On a boat's sonar winch, this stub carries the free end of the cable drum and leads the 8 mm sonar cable out along its axis. All distances run outward from the outer face of the drum's flange, which is 6 mm thick with a 70.3 mm hole: a side frame with a 50 mm hole stands from 18 to 26 mm, the inner ring of a 35 mm bearing from 27.5 to 70.4 mm, and a slip ring's rotor plugs into the end at 72 mm with a spigot 13.9 mm across and 20 mm long. The cable may pull with 4.7 kN close to this end, but the torque enters at the other. It works in salt air, and 6 are needed a year.

I turn the stub from 316, which welds to the drum and stands the salt. A 70 mm spigot centres it in the flange, and a 90 mm collar, 10 mm thick, lies against the outer face for the weld.

Beyond the collar the stub is 40 mm across, so it passes the frame's 50 mm hole with 5 mm all round. At 27.5 mm it steps down to the 35 mm journal, and the step bears on the bearing's inner ring and places the drum endways. The journal ends at 72 mm, just past the ring.

A 14 mm bore runs right through. It passes the 8 mm cable and fits the rotor's spigot.

The worst section is the 40 mm part at the collar, about 39 mm from the bearing's middle. If all 4.7 kN came on this end, the moment would be 183 N m, and on a modulus of 6,190 mm3 that is 30 MPa.

CAD program (build123d, mm):

```python
"""Drum axle."""

from build123d import *

def turned(outline):
    """The half section (radius, z) of a round piece."""
    with BuildSketch(Plane.XZ) as half:
        Polygon(*outline, align=None)
    return half.sketch


AXLE_D = 35
HUB_LONG = 75


def hub_section(bore):
    """From the flange's outer face inward: a collar outside, a spigot through it."""
    return [(44, -10), (45, -9), (45, 0), (35, 0), (35, HUB_LONG - 1), (34, HUB_LONG), (bore / 2, HUB_LONG)]


def axle_section():
    """Bored for the cable's way to the slip ring."""
    r = AXLE_D / 2 - 0.03
    return [(7, -72), (r - 1, -72), (r, -71), (r, -27.5), (20, -27.5), (20, -10), *hub_section(14)[:4], (35, 19), (34, 20), (7, 20)]


with BuildPart() as axle:
    revolve(turned(axle_section()), Axis.Z)

result = axle.part
```
